When a technician opens a metering needle by hand, something must stop it before it leaves its housing. Measured from the housing's top face, the housing has a male M8 × 0.75 thread from −1.9 to −6.7 mm, and its hexagon begins at −8 mm. The needle's 2.8 mm stem comes up through the middle; its shoulder, with a flat end face 4.35 mm across, arrives at 0 when fully open. A 3.5 mm finger grip is fixed on the stem, and the stop must come off over it to service the needle. Eight housings stand 24 mm apart in a trough 25 mm wide, between two rows of taller valve coils, and a ninth stands in a 19 mm well. Each housing is of 316L, and is tightened into its block to 3 Nm. Loads are finger torque only, in air, and 1,800 are needed a year.

The hole in the roof does two jobs. At 3.8 mm it passes the 3.5 mm grip, yet it catches the 4.35 mm shoulder on a ring 0.27 mm wide, enough for finger torque on a stop that is seldom reached.

The nut is turned from 11.11 mm hexagon bar in 316L and passivated, so it needs no plating against rust. That does not stop it galling on the housing, which is 316L too, so the thread is fitted with PFPE grease. A spanner has no room to swing between the coils and the other needles; the nut takes a 7/16 inch deep socket, which goes down over the grip. Its inside is 6 mm deep, and its floor rests on the housing's top face, which fixes the stop's height without adjustment. The internal thread overlaps the housing's by 4.1 mm, or more than five turns. The lower end stays 2 mm above the housing's hexagon, so each can be held separately on the bench. In the block the housing cannot be held while the socket is on the nut, so the nut is only nipped to 0.5 Nm, and comes off before the housing, which has 3 Nm.

A roof of 1.5 mm brings the height to 7.5 mm. The nut seals nothing.

The part in FreeCAD (millimetres):

```python
"""Packing nut, with its open lower end at z = 0; the housing's top face comes at z = 6."""

import math

import FreeCAD as App
import Part
from FreeCAD import Vector

UNDERCUT = 1
TAP_SHORT = 1.2
TAP_STOCK = 0.7
BREAK = 0.3
CONE = math.tan(math.radians(30))  # hexagon chamfers
HEX = 11.11
BONNET_D = 8
NUT_H = 7.5
NUT_DEPTH, NUT_HOLE = 6, 3.8  # the nut passes over the grip, and the needle then screws out with its O-ring


def section(line):
    """The half section between an outline and the z axis."""
    points = [Vector(0, 0, line[0][1])]
    points += [Vector(d / 2, 0, z) for d, z in line]
    points += [Vector(0, 0, line[-1][1]), points[0]]
    return Part.Face(Part.makePolygon(points))


def hex_line(across, start, end):
    """Outline that chamfers the corners of hexagon bar."""
    land = across - BREAK
    over = land + 2 * UNDERCUT / CONE
    return [(land, start), (over, start + UNDERCUT), (over, end - UNDERCUT), (land, end)]


def hexagon(across, start, end):
    """A length of chamfered hexagon bar."""
    radius = across / 2 / math.cos(math.radians(30))
    corners = [
        Vector(radius * math.cos(math.radians(a)), radius * math.sin(math.radians(a)), start)
        for a in range(0, 360, 60)
    ]
    bar = Part.Face(Part.makePolygon(corners + corners[:1])).extrude(Vector(0, 0, end - start))
    turned = section(hex_line(across, start, end)).revolve(Vector(0, 0, 0), Vector(0, 0, 1), 360)
    return turned.common(bar)


def bore(piece, d, start, end):
    """Cuts a round hole along the z axis of a piece."""
    return piece.cut(Part.makeCylinder(d / 2, end - start, Vector(0, 0, start)))


nut = hexagon(HEX, 0, NUT_H)
nut = bore(nut, BONNET_D - TAP_STOCK, 0, NUT_DEPTH)
nut = bore(nut, BONNET_D, 0, NUT_DEPTH - TAP_SHORT)
nut = bore(nut, NUT_HOLE, 0, NUT_H)

result = nut.removeSplitter()
Part.show(result)
```
